- Ties the two longitudinal beams of a carrier's deck and supports concrete track bearers laid across it.
- The beams are 200 high hollow sections with corners rounded by 15, their inner faces 970 apart. The member is welded between them.
- Its top must be flush with theirs, since the bearers lie on both.
- Worst load: the machine's whole 10 t set down on one member at mid-span.
- Stands outdoors all year; water must not stay inside.
- Quantity: 36 a year.

The load is simple bending: 98 kN × 0.97 m / 4 = 23.8 kNm if the ends are taken as free. A rectangular hollow section, 200 high and 100 wide with an 8 wall, matches the beams' height, so top and bottom are both flush. Its side walls meet the beams' flat faces, but its top and bottom walls end at their rounded corners, with a gap of about 2 on the inside that widens to 15 on the outside. These grooves are filled with weld and ground flush on top, so that the welds run all round and let no water in. In S355 the stress is about 113 MPa at mid-span, where the drain hole takes 8 mm out of the lower wall.

It is stock tube, sawn square to 970, so the only shaping is two cuts and one hole. The 8 mm drain sits in the middle of the underside. The ends are chamfered by 0.5 before welding.

The model, in FreeCAD:

```python
"""Cross member."""

import FreeCAD as App
import Part
from FreeCAD import Vector

EDGE_BREAK = 0.5  # cut edges that a hand or a hose meets are ground to this chamfer before welding and painting; small pieces are tumbled instead
VENT_D = 8
DECK_TUBE = 200
HALF_WIDTH = 685
BAY_HALF = HALF_WIDTH - DECK_TUBE
CROSS_WIDTH = 100
CROSS_WALL = 8


def break_edges(piece, axis):
    """Chamfers both faces of a plate round its outline and the openings that it has so far, or both ends of a tube."""
    faces = [f for f in piece.Faces
             if isinstance(f.Surface, Part.Plane) and abs(f.Surface.Axis.dot(axis)) > 0.999]
    return piece.makeChamfer(EDGE_BREAK, [e for f in faces for e in f.Edges])


def rounded_bar(width, height, half_length, radius):
    """A bar along y, centred on the origin, with its four long edges rounded."""
    bar = Part.makeBox(width, 2 * half_length, height, Vector(-width / 2, -half_length, -height / 2))
    return bar.makeFillet(radius, [e for e in bar.Edges if abs(e.CenterOfMass.y) < 0.001])


def hollow_section(width, height, wall, half_length):
    """Hot-finished hollow section, EN 10210."""
    outside = rounded_bar(width, height, half_length, 1.5 * wall)
    inside = rounded_bar(width - 2 * wall, height - 2 * wall, half_length, 0.5 * wall)
    return outside.cut(inside)


member = hollow_section(CROSS_WIDTH, DECK_TUBE, CROSS_WALL, BAY_HALF)
member = break_edges(member, Vector(0, 1, 0))
member = member.cut(Part.makeCylinder(VENT_D / 2, DECK_TUBE, Vector(0, 0, 0), Vector(0, 0, -1)))  # drain

result = member
Part.show(result)
```
